A toothed belt runs in an open-sided room along the left prong of a welding robot's forearm. The room needs a removable cover. Datum: the bend axis, in the plane of the room's flat rim; x forward, z up, mm.

- Rim outline: R48 about (0, 0) and R53 about (−282, 26), joined above by R1478 about (−295, −1400) and below by a hollow R800 about (−215, −825). The rim is 6 wide.
- M4 threads: (−328, 26), (−293, −19), (−200, −18), (−110, −25), (−22, −38), (43, −8), (−10, 43), (−100, 58), (−176, 65).
- Pulleys of 33 radius at (0, 0) and 12 at (−262, 44), with their belt, stand up to 13 out of the rim.
- Molten spatter and knocks against fixtures; nothing may catch on a workpiece.
- The prong should stay slim. 800 a year.

Spatter would melt into a plastic cover, and knocks would dent thin sheet. I cast it in A356, in sand, since the shape is a plain shell and 800 a year doesn't pay for a die.

The pulleys stand 13 mm out of the rim. With 1.5 mm of air and a 3.5 mm roof the cover is 18 mm high. Its side walls are about 4 mm and follow the prong's outline. They have 3° of draft, and a 12 mm rounding runs round the outer edge, so it slides off a workpiece.

Nine solid posts inside stand on the prong's screw bosses. Each is bored for M4 and counterbored 8 mm wide down to 8 mm above the rim, so the screw heads are sunk. The foremost hole stands at (41, −8), 2 mm behind the place given for its thread. At (43, −8) it would lie only 4.3 mm inside the outline: the outer edge of its head would stand 1 mm out of the rounding, at the very tip, and could catch on a workpiece. At (41, −8) the head lies 0.8 mm under the rounding, and the post still clears the pulley by 1.8 mm. I ask the forearm's designer to move this thread and its boss in the left prong back by the same 2 mm; until then the foremost screw doesn't go in.

The casting has 2 mm of stock on its rim. One milling cut makes rim and posts flat together, so the screws don't bend the shell.

The part in CadQuery (millimetres):

```python
"""Left cover. Its rim lies on z = 0 and z points out of the prong; x points forward, y down, and the bend axis stands at x = 640.

The shell is drawn with y up, as for the right prong, and then mirrored.
"""

import math
import cadquery as cq

CLEAR = {3: 3.4, 4: 4.5, 5: 5.5, 6: 6.6, 8: 9, 10: 11, 16: 18}
DRAFT = 1.5
FOREARM_L = 640
TIP_R = 48
PRONG = [(FOREARM_L, 0, TIP_R), (345, -1400, 1478), (358, 26, 53), (425, -825, -800)]
COVER_H = 18
COVER_WALL = 3.5
COVER_EDGE = 12
COVER_GRIP = 8
RIM_STOCK = 2
COVER_SPOTS = [(312, 26), (347, -19), (440, -18), (530, -25), (618, -38), (681, -8), (630, 43), (540, 58), (464, 65)]  # the foremost lies far enough back for its head to stay under the rounding


def contour(plane, circles, grow=0):
    """The outline around a chain of arcs (x, y, radius) and their tangents, anticlockwise; a negative radius is hollow."""
    rounds = [(cq.Vector(x, y), radius + grow) for x, y, radius in circles]
    runs = []
    for (a, ra), (b, rb) in zip(rounds, rounds[1:] + rounds[:1]):
        angle = math.atan2((b - a).y, (b - a).x) - math.acos((ra - rb) / (b - a).Length)
        out = cq.Vector(math.cos(angle), math.sin(angle))
        runs.append((a + out * ra, b + out * rb))
    outline = plane.moveTo(runs[0][0].x, runs[0][0].y)
    for (_, end), (after, _) in zip(runs, runs[1:] + runs[:1]):
        outline = outline.lineTo(end.x, end.y).tangentArcPoint((after.x, after.y), relative=False)
    return outline.close()


def slab(circles, z, depth, edge, grow=0, draft=DRAFT):
    """A contour drawn up from z with draft, its far edge rounded."""
    plane = cq.Workplane("XY", origin=(0, 0, z))
    return contour(plane, circles, grow).extrude(depth, taper=draft).faces(">Z").edges().fillet(edge)


def post(radius, height):
    """A round boss with draft, pointing down."""
    top = radius - height * math.tan(math.radians(DRAFT))
    return cq.Solid.makeCone(radius, top, height, cq.Vector(0, 0, 0), cq.Vector(0, 0, -1))


# The right cover as it is cast: its rim lies on z = 0 once it is faced.
cover_skin = slab(PRONG, -RIM_STOCK, COVER_H + RIM_STOCK, COVER_EDGE, draft=3)

boss = post(7, COVER_H + RIM_STOCK + 1)
posts = (
    cq.Workplane("XY", origin=(0, 0, COVER_H))
    .pushPoints(COVER_SPOTS)
    .eachpoint(lambda loc: boss.moved(loc))
)
cover_room = slab(
    PRONG, -RIM_STOCK, COVER_H + RIM_STOCK - COVER_WALL, COVER_EDGE - COVER_WALL, -COVER_WALL - 0.5, 3
).cut(posts)

cover_rim = cq.Workplane("XY").center(498, 0).box(410, 180, 3, centered=(True, True, False)).translate((0, 0, -3))

shell = (
    cover_skin.cut(cover_room)
    .cut(cover_rim)
    .copyWorkplane(cq.Workplane("XY", origin=(0, 0, COVER_H)))
    .pushPoints(COVER_SPOTS)
    .cboreHole(CLEAR[4], 8, COVER_H - COVER_GRIP)
)

result = shell.mirror("XZ")
```
